Each end of an axle on a submersible sewer robot needs a holder for its bearing and seal in the chassis wall, 360 a year in all. Taking the wall's outer face as zero, the wall is 12 mm thick with a 50 mm bore and four M4 threads on a 61 mm circle; the 20 mm axle passes through, with a 42 x 12 mm ball bearing inside the wall and a 35 x 7 mm lip seal outside the bearing. The wheel turns close by: its hub leaves a recess 75 mm across that ends 12.5 mm out, the load is up to 1.4 kN across the axle, and water stands at 2 m.

Bearing and seal must share one axis with the spigot that fits the wall, so I turn all three in one chucking. For that every seat opens toward the inside: first 42 mm for the bearing, then 35 mm for the seal, and last a lip with a 21 mm hole that holds the seal in and screens it from grit.

The material is stainless steel 304, since the front face lies in sewage behind the wheel.

The spigot measures 49.97 mm and is as long as the wall is thick. A groove for a 47.5 x 1.5 O-ring leaves 2.8 mm of wall over the bearing. The bearing seat is 0.02 mm under size and grips the outer ring.

The flange is 72 mm across and 6 mm thick. Its nose ends 10 mm out, as do the screw heads, so 2.5 mm remain to the wheel's web.

The model, in CadQuery:

```python
"""Bearing carrier. Z = 0 lies on the chassis."""

import cadquery as cq

WALL = 12
CARRIER_D, CARRIER_FLANGE_D, CARRIER_SCREWS_D = 50, 72, 61
TIGHT = 0.02  # holes that grip a dowel or a bearing's ring are this much under size

bore_r = (42 - TIGHT) / 2
spigot_r = (CARRIER_D - 0.03) / 2
flange_r = CARRIER_FLANGE_D / 2
groove_r = spigot_r - 1.2

# (radius, z) corners, chamfers included
rim = [
    (bore_r, -WALL + 0.5),
    (bore_r + 0.5, -WALL),
    (spigot_r - 0.8, -WALL),
    (spigot_r, -WALL + 0.8),
    # seal groove
    (spigot_r, -7),
    (groove_r, -7),
    (groove_r, -5),
    (spigot_r, -5),
    # flange
    (spigot_r, 0),
    (flange_r, 0),
    (flange_r, 5.5),
    (flange_r - 0.5, 6),
    (23, 6),
    (23, 9),
    (22, 10),
    (10.5, 10),
    (10.5, 7.5),
    (17.5, 7.5),
    (17.5, 0.5),
    (18, 0),
    (bore_r, 0),
]

result = (
    cq.Workplane("XZ")
    .polyline(rim)
    .close()
    .revolve(360, (0, 0), (0, 1))
    .copyWorkplane(cq.Workplane("XY", origin=(0, 0, 6)))
    .polarArray(CARRIER_SCREWS_D / 2, 45, 360, 4)
    .hole(4.5, 6)
)
```
